Each of a pool robot's three paddle wheels has a sealed gear motor; this part hangs that motor from the deck and keeps water out round the shaft. 90,000 a year.

Datum: shaft axis, gearbox face at z 0, z toward the wheel, y up; mm.
- Deck: flat seat at y 41, with spigots 6.4 × 1.2 for 4.2 screws at x ±30, z 8.
- Gearbox: 37 across, centred at y 7; M3 holes on a 31 circle, the first at 0°, every 60°; collar 12 across, 6 long; shaft 6.
- Shaft seal: 16 × 7, sold 0.2 oversize, starting at z 6.3.
- Motor cover, from behind: 51 square, centred at y 7, screws at ±20.3; O-ring 42 × 2.
- Wheel: blades from z 14.5; its hub's back at z 15.5, with a skirt of 27 inner radius down to z 12.5.
- Stall: 0.3 N m, 8 N across the shaft.

Motor, seal and cover must line up, so one plate carries them. Glass-filled polypropylene is stiff enough and doesn't mind pool water, and injection moulding gives every seat in one shot.

The gearbox screws to the back of the 3 mm plate with four of its six holes. Round it runs the O-ring's groove, 1.56 mm deep, which squeezes the 2 mm cord by 22%. The motor's holes lie inside it, on the dry side, and need sealing screws.

In front, a nose 20.6 mm across holds the seal in a 15.9 mm bore. It ends at z 13.7, inside the hub's skirt and 1.8 mm short of its back.

The foot is 73 mm wide and 4.5 mm thick, with counterbores for the spigots. A stall puts up to about 17 N on one screw: 0.3 / 0.06 from the torque, and 8 × 23 / (2 × 8) when the hub, which grips the shaft near z 23, pulls down and levers the foot about its back edge. Two gussets stiffen the corner, and the foot stops at z 12.8, 1.7 mm short of the blades.

CAD program (build123d, mm):

```python
"""Motor platform. In the helpers, up and down run along z, with up toward the wheel."""

import math
from functools import cache
from build123d import *

DRAFT = 1.5
RIB_DRAFT = 0.6
GAP = 0.3  # between neighbouring mouldings
TINY, SMALL, LARGE = 2.2, 2.9, 4.2  # ISO 7049 thread-forming screws, A4
CLEAR = {TINY: 2.5, SMALL: 3.3, LARGE: 4.6}
SPIGOT_D, SPIGOT_H = 6.4, 1.2  # on the deck's bosses; they locate the platform
MOUNT_Z = 140  # the deck's seat; this and AXLE_Z are heights over the robot's feet
AXLE_Z = 99
MOTOR_OFF = 7
COLLAR_D = 12
MOTOR_HOLES = [(15.5 * math.cos(math.radians(a)), MOTOR_OFF + 15.5 * math.sin(math.radians(a))) for a in range(0, 360, 60)]  # the shaft lies midway between two
MOTOR_SCREWS = MOTOR_HOLES[:4]
SEAL_D, SEAL_W, SEAL_Z = 16, 7, 6.3  # ISO 6194 seal 6 x 16 x 7 with two lips; its rubber case is sold 0.2 over size
PLATE, PLATE_T, PLATE_R = 51, 3, 5.2
CAN_SCREWS = [(sx * (PLATE / 2 - PLATE_R), sy * (PLATE / 2 - PLATE_R)) for sx in (1, -1) for sy in (1, -1)]
ORING_D, ORING_CORD = 42, 2
FOOT_X, FOOT_Z, FOOT_L, FOOT_T = 30, 8, 12.8, 4.5  # the platform's foot and its screws
PRESS = 0.1
UP = (Align.CENTER, Align.CENTER, Align.MIN)
DOWN = (Align.CENTER, Align.CENTER, Align.MAX)


def slope(degrees):
    return math.tan(math.radians(degrees))


def both(half):
    """A whole outline from its half at positive x."""
    return [*half, *((-x, y, r) for x, y, r in reversed(half) if x)]


def grown(corners, grow):
    """Corners (x, y, radius), anticlockwise, with the sides between them moved out by grow."""
    points = [Vector(x, y) for x, y, _ in corners]
    pairs = list(zip(points, points[1:] + points[:1]))
    way = math.copysign(1, sum(a.cross(b).Z for a, b in pairs))
    sides = [(b - a).normalized() for a, b in pairs]
    moved = []
    for point, (_, _, r), before, after in zip(points, corners, sides[-1:] + sides, sides):
        turn = before.cross(after).Z * way
        if abs(turn) > 1e-6:
            corner = point + (before + after).cross(Vector(0, 0, way)) * (grow / (1 + before.dot(after)))
            moved.append((corner.X, corner.Y, max(r + math.copysign(1, turn) * grow, 0.5) if r else 0))
    return moved[::int(way)]


def outline(corners, grow=0):
    """A face through corners (x, y, radius), with its sides moved out by grow."""
    corners = grown(corners, grow)
    with BuildSketch() as sketch:
        Polygon(*(corner[:2] for corner in corners), align=None)
        for x, y, r in corners:
            if r:
                fillet(sketch.vertices().sort_by_distance((x, y))[0], r)
    return sketch.face()


def oblong(x0, x1, y0, y1, r=0):
    return [(x0, y0, r), (x1, y0, r), (x1, y1, r), (x0, y1, r)]


def raised(face, base, height, draft=DRAFT):
    """The face drawn up from the height or plane base, narrowing by the draft."""
    plane = base if isinstance(base, Plane) else Plane.XY.offset(base)
    solid = Solid.extrude_taper(face, (0, 0, height), draft) if draft else Solid.extrude(face, (0, 0, height))
    return plane * solid


def peg(d, height, draft=RIB_DRAFT, mode=Mode.ADD):
    """A round post or core pin at the current locations, d across there; it runs up or down by height and narrows by the draft."""
    end = d / 2 - abs(height) * slope(draft)
    if height > 0:
        Cone(d / 2, end, height, align=UP, mode=mode)
    else:
        Cone(end, d / 2, -height, align=DOWN, mode=mode)


def turned(corners):
    """The solid that a half section (radius, z) makes about the z axis."""
    return Solid.revolve(Face(Wire.make_polygon([(r, 0, z) for r, z in corners])), 360, Axis.Z)


def gusset(x, corners, thickness):
    """A rib at x with that outline (y, z), thinning upward."""
    low, high = min(z for _, z, _ in corners), max(z for _, z, _ in corners)
    top = thickness / 2 - (high - low) * slope(RIB_DRAFT)
    wedge = Plane.XZ.offset(-300) * outline([(x - thickness / 2, low, 0), (x + thickness / 2, low, 0), (x + top, high + 1, 0), (x - top, high + 1, 0)])
    return Solid.extrude(Plane.YZ.offset(x - thickness) * outline(corners), (2 * thickness, 0, 0)) & Solid.extrude(wedge, (0, -600, 0))


def spigot_seat(top, way=(0, 0, 1)):
    """The counterbore that takes one of the deck's spigots, sunk from the point top against way."""
    r, depth = (SPIGOT_D + GAP) / 2, SPIGOT_H + 0.2
    return Plane(top, z_dir=way) * turned([(0, 0), (r + 0.3, 0), (r, -0.3), (r, -depth), (0, -depth)])


def platform():
    """The plate of a wheel's support, with the foot by which it hangs from the deck."""
    top, half, wing = MOUNT_Z - AXLE_Z, PLATE / 2, FOOT_X + 6.5
    with BuildPart() as plate:
        add(raised(outline(both([(half, MOTOR_OFF - half, PLATE_R), (half, top - 14, 4), (wing, top - 8, 3), (wing, top, 0)])), 0, PLATE_T, 0))
        add(raised(outline(oblong(-wing, wing, top - FOOT_T, top)), PLATE_T, FOOT_L - PLATE_T, 0.5))
        add([gusset(x, [(top - 10, PLATE_T, 0), (top - 3, PLATE_T, 0), (top - 3, FOOT_L - 1, 0)], 1.8) for x in (-11, 11)])
        with Locations(*(Plane((x, top, FOOT_Z), z_dir=(0, 1, 0)) for x in (-FOOT_X, FOOT_X))):
            Cylinder(CLEAR[LARGE] / 2, 2 * FOOT_T + 1, mode=Mode.SUBTRACT)
        add([spigot_seat((x, top, FOOT_Z), (0, 1, 0)) for x in (-FOOT_X, FOOT_X)], mode=Mode.SUBTRACT)
    return plate.part


CAN_HOLES = [(x, y + MOTOR_OFF) for x, y in CAN_SCREWS]


@cache
def make_motor_platform():
    nose = SEAL_Z + SEAL_W + 0.4
    with BuildPart() as plate:
        add(platform())
        with Locations((0, 0, PLATE_T)):
            peg(SEAL_D + 4.6, nose - PLATE_T)
        peg(COLLAR_D + 0.2, nose, -1, Mode.SUBTRACT)
        with Locations((0, 0, nose)):
            Cylinder((SEAL_D - PRESS) / 2, nose - SEAL_Z, align=DOWN, mode=Mode.SUBTRACT)
            peg(SEAL_D + 0.5, -0.8, 20, Mode.SUBTRACT)
        with BuildSketch():  # the O-ring's groove
            with Locations((0, MOTOR_OFF)):
                Circle(ORING_D / 2 + 1.25 * ORING_CORD)
                Circle(ORING_D / 2 - 0.1, mode=Mode.SUBTRACT)
        extrude(amount=0.78 * ORING_CORD, mode=Mode.SUBTRACT)
        with Locations(*MOTOR_SCREWS, *CAN_HOLES):
            Cylinder(CLEAR[SMALL] / 2, PLATE_T, align=UP, mode=Mode.SUBTRACT)
    return plate.part


result = make_motor_platform()
```
